The tool of a furnace manipulator hangs on an upright member, which this is. Heights count from the tool's horizontal tilt axis. A plate joins the member to the arm's swivel at 984 mm, and at 0 a cross tube of 35 mm diameter holds the tilt bearings. The tilting cradle's side plates pass on both sides, 90 mm apart, and its front wall passes 36 mm under the axis. A valve box hangs on the rear face by two M6 screws at 557 and 687; a heat shield and a cylinder's brackets join the front and sides. The load's offset bends the member with 0.3 kN m, and a push at the handwheel adds about 0.1. Output is 25 a year.

Brackets meet this member on all four sides, so a square tube is the simplest base for them. It is sawn from 80 × 80 × 3 mm S235, which leaves 5 mm to each cradle plate.

Bending is 0.4 kN m in all. On a modulus of about 22,000 mm³ that is 18 MPa, so mild steel is enough, and the thin wall saves weight at the end of the arm.

The tube runs from 28 mm below the tilt axis to 984 above it, 1,012 mm in all. The short tail leaves 10 mm of wall under the cross tube's hole, yet stays 8 mm above the cradle's front wall when level. That hole is 35.2 mm and goes through both sides, cut in a jig with an annular cutter.

Two 9 mm holes in the rear face take rivet nuts for the valve box. The sawn ends are brushed by hand.

The part in build123d (millimetres):

```python
"""Post."""

from build123d import *

WELD_GAP = 0.2
EDGE = 0.5
BRUSHED_EDGE = 0.3
RIVET_NUT = {6: (9, 14), 8: (11, 16)}  # wherever a screw goes into a thin tube
TOOL_FLANGE = (104, 12)
NECK_SHOWN = 37
POST_TUBE, POST_DROP, POST_TAIL, POST_CAP = (80, 80, 3, 6), 1045, 28, (100, 12, 15)
TILT_HUB = (35, 85)
VALVE_BOX_Z = 622
BOX_SCREWS = 130
TOOL_FLANGE_Z = POST_DROP - NECK_SHOWN - TOOL_FLANGE[1]
POST_TOP = TOOL_FLANGE_Z - POST_CAP[1]
MIDDLE = [(0, 0)]


def hollow(tube, plane=Plane.XY):
    """The section of a rectangular tube."""
    w, h, wall, r = tube
    with BuildSketch(plane) as sketch:
        RectangleRounded(w, h, r)
        RectangleRounded(w - 2 * wall, h - 2 * wall, r - wall, mode=Mode.SUBTRACT)
    return sketch.sketch


def holes(d, points=MIDDLE, plane=Plane.XY, depth=None):
    with Locations(plane), Locations(*points):
        Hole(d / 2, depth)


def break_edges(part, t, size=EDGE):
    """Chamfers both edges of every cut face of a plate, sheet or tube whose wall is t."""
    normals = {}
    for face in part.faces():
        for edge in face.edges():
            normals.setdefault(edge, []).append(face.normal_at(edge @ 0.5))
    chamfer([edge for edge, n in normals.items() if abs(n[0].dot(n[-1])) < 0.5 and abs(edge.length - t) > 0.05], size)


def grid(dx, dy, at=(0, 0)):
    """Four corners of a rectangle, or two ends of a line if one side is 0."""
    return [(at[0] + x, at[1] + y) for x in sorted({-dx / 2, dx / 2}) for y in sorted({-dy / 2, dy / 2})]


with BuildPart() as p:
    extrude(hollow(POST_TUBE, Plane.XY.offset(-POST_TAIL)), POST_TAIL + POST_TOP)
    break_edges(p, POST_TUBE[2], BRUSHED_EDGE)
    holes(TILT_HUB[0] + WELD_GAP, plane=Plane.XZ)
    holes(RIVET_NUT[6][0], grid(0, BOX_SCREWS, (0, VALVE_BOX_Z)), Plane.YZ.offset(-POST_TUBE[0] / 2), POST_TUBE[2])

result = p.part
```
